The seam probe of a welding head hangs from a vertical rod. Between them is a horizontal round quill, on which the probe's fine adjustment runs. One part has to grip both; 200 a year.

- Rod: 16 mm, ground, vertical. The part must slide and turn on it when loose.
- Quill: 18 mm, horizontal. Its axis passes 27 mm from the rod's axis, and rod and quill cross at right angles.
- The two grips are released separately, with a hex key.
- The probe side weighs 1.1 kg. In a crash the stylus pushes with up to 52 N, acting 148 mm below the quill's axis and 30 mm from the rod's. Neither grip should slip.
- Spatter and dust; set up anew for each job.

Two round bars, each released by itself, ask for two split bores in one block. I mill it from 6061, bore it from two sides and slit it last, so that the bores are round when cut.

The block is 72 x 24 x 26 mm. The bores have 4 mm walls and 10 mm of solid metal between them, so that pinching one hardly moves the other. Each has a 2 mm slit out to its own end and an M6 screw across it, clear in the near ear and tapped in the far one. The screws sit 14 and 15 mm from the bores' axes, close in, so that the ears bend little.

The quill's grip is the harder one: 52 × 148 = 7.7 N m. An M6 at 5 N m pulls about 4.2 kN, and 0.15 × 4,200 × 18 mm gives 11 N m. The rod's grip needs only 1.6 N m.

CAD program (build123d, mm):

```python
"""Probe clamp. Grips the main rod along z and the cross quill along y."""

from build123d import *

CLEAR = {3: 3.4, 4: 4.5, 5: 5.5, 6: 6.6, 8: 9}  # ISO 273, medium
COUNTERBORE = {3: 6.2, 4: 7.5, 5: 9.5, 6: 11, 8: 14}
LEAD_IN = 0.5
SLIT = 2
ROD_D = 16
PINCH_END = 8
PROBE_TRIM_AT = (6, -56)
QUILL_D = 18
QUILL_OFFSET = 21
PROBE_CLAMP_W, PROBE_CLAMP_H, PROBE_CLAMP_PINCH = 24, 26, (-14, 42)
HIGH = (Align.CENTER, Align.CENTER, Align.MAX)
PY = (0, 1, 0)
PZ = (0, 0, 1)


def facing(way, *points):
    """Places at the points, each with its z along way: out of a hole's mouth, or toward a screw's head."""
    return [Plane(origin=p, z_dir=way).location for p in points]


def hole(d, depth):
    Cylinder(d / 2, depth, align=HIGH, mode=Mode.SUBTRACT)


def sink(d, bore):
    """A 90 degree countersink."""
    Cone(bore / 2, d / 2, (d - bore) / 2, align=HIGH, mode=Mode.SUBTRACT)


def seat(d, depth):
    """A fitting bore with its lead-in."""
    hole(d, depth)
    sink(d + 2 * LEAD_IN, d)


def between(x, y, z, mode=Mode.ADD):
    """A box between two values on each axis."""
    with Locations(tuple(sum(ends) / 2 for ends in (x, y, z))):
        Box(*(abs(b - a) for a, b in (x, y, z)), mode=mode)


def pinch_hole(m, thick, sunk=0):
    """For a screw across a slit: clear in the near ear, tapped in the far one."""
    hole(m, thick)
    hole(CLEAR[m], thick / 2)
    if sunk:
        hole(COUNTERBORE[m], sunk)


QUILL_X = PROBE_TRIM_AT[0] + QUILL_OFFSET
PROBE_CLAMP_X = (PROBE_CLAMP_PINCH[0] - PINCH_END, PROBE_CLAMP_PINCH[1] + PINCH_END)
PROBE_CLAMP_SCREWS = facing(PY, (PROBE_CLAMP_PINCH[0], PROBE_CLAMP_W / 2, 0)) + facing(PZ, (PROBE_CLAMP_PINCH[1], 0, PROBE_CLAMP_H / 2))

w, h = PROBE_CLAMP_W, PROBE_CLAMP_H
with BuildPart() as clamp:
    between(PROBE_CLAMP_X, (-w / 2, w / 2), (-h / 2, h / 2))
    with Locations((0, 0, h / 2)):
        seat(ROD_D, h)
    with Locations(*facing(PY, (QUILL_X, w / 2, 0))):
        seat(QUILL_D, w)
    for place, thick in zip(PROBE_CLAMP_SCREWS, (w, h)):
        with Locations(place):
            pinch_hole(6, thick)
    between((PROBE_CLAMP_X[0], 0), (-SLIT / 2, SLIT / 2), (-h, h), Mode.SUBTRACT)
    between((QUILL_X, PROBE_CLAMP_X[1]), (-w, w), (-SLIT / 2, SLIT / 2), Mode.SUBTRACT)

result = clamp.part
```
